Between motor and output wheel, an actuator's gearbox has two intermediate steps. One design must serve both places, so 40,000 are needed a year. All teeth are module 0.6, 20°; z runs forward from the part's rear end.
- Each turns on a fixed, hardened 3 mm pin (m6), between steel washers 9.5 mm apart and 6 mm across.
- First place: driven by a 13-tooth motor pinion, shift +0.3, at 13.2 mm centres, z = 5.3 to 9.5 mm. It drives the second, also at 13.2 mm centres, which sits 4.35 mm further back.
- Second place: drives a 51-tooth wheel, shift −0.3, at 19.2 mm centres, z = −0.2 to 4.8 mm.
- Each step reduces the speed 31:13.
- The heaviest torque is in the second place: 0.23 N m, and 0.69 N m in a jam, which lasts until the motor's thermal cut-out opens.
- About 1,950 rpm at full load and faster at less, in both directions, greased once for life.

Each place needs a large wheel driven from the front and a small pinion driving at the rear. The centres set 31 and 13 teeth.

Both are pressed as one piece in sintered steel and hardened. The pinion runs right up to the wheel's face, where a hob would cut into the wheel; a press needs no run-out. One piece also leaves no joint to slip.

The pinion carries the larger force, 690 / 3.9 = 177 N in a jam, against 690 / 9.3 = 74 N at the wheel. It is therefore 5.5 mm long and the wheel 3.5 mm. That length also keeps the wheel 0.7 mm clear of the 51-tooth gear.

The pinion's teeth are shifted by +0.3, which thickens their roots, and the wheel's by −0.3, so the centres stay as given. Between tooth root and bore 1.8 mm of steel remains.

The bore is ground to 3.04 mm after hardening, for a close running fit on the pin. The total length of 9 mm leaves 0.25 mm of play at each end.

CAD program (build123d, mm):

```python
"""Compound gear."""

from math import acos, cos, degrees, radians, sin, tan
from build123d import *

MODULE, SHIFT, BACKLASH = 0.6, 0.3, 0.07
PINION_N = 13
WHEEL_N = 31
WHEEL_W = 3.5
COMPOUND_W = 9
GEAR_BORE = 3.04


def polar(r, angle, about=(0, 0)):
    return about[0] + r * cos(radians(angle)), about[1] + r * sin(radians(angle))


def prism(outline, start, end, draft=0, edge=0, mode=Mode.ADD):
    """Extrudes an outline from one z to another; it narrows by the draft, and its far edge may be rounded."""
    with BuildPart() as body:
        extrude(outline, abs(end - start), taper=draft)
        if edge:
            fillet(body.edges().group_by(Axis.Z)[-1], edge)
        if end < start:
            mirror(about=Plane.XY, mode=Mode.REPLACE)
    return add(Pos(Z=start) * body.part, mode=mode)


def gear_outline(teeth, shift):
    """20 degree involute teeth with round roots; one tooth points along x."""
    pitch, involute = MODULE * teeth / 2, lambda a: degrees(tan(a) - a)
    base, tip, root = pitch * cos(radians(20)), pitch + MODULE * (1 + shift), pitch - MODULE * (1.3 - shift)
    at_base = 90 / teeth + degrees((MODULE * shift * tan(radians(20)) - BACKLASH / 2) / pitch) + involute(radians(20))
    foot = max(base, root + 0.5 * MODULE)
    flank = [(r, at_base - involute(acos(base / r))) for r in (foot, (foot + tip) / 2, tip)]
    with BuildSketch() as outline:
        with BuildLine():
            for k in range(teeth):
                at, step = 360 * k / teeth, 360 / teeth
                rise, fall = [polar(r, at - a) for r, a in flank], [polar(r, at + a) for r, a in flank[::-1]]
                ThreePointArc(*rise)
                ThreePointArc(rise[-1], polar(tip, at), fall[0])
                ThreePointArc(*fall)
                ThreePointArc(fall[-1], polar(root, at + step / 2), polar(foot, at + step - flank[0][1]))
        make_face()
    return outline.sketch


with BuildPart() as gear:
    prism(gear_outline(PINION_N, SHIFT), 0, COMPOUND_W - WHEEL_W)
    prism(gear_outline(WHEEL_N, -SHIFT), COMPOUND_W - WHEEL_W, COMPOUND_W)
    Hole(GEAR_BORE / 2)

result = gear.part
```
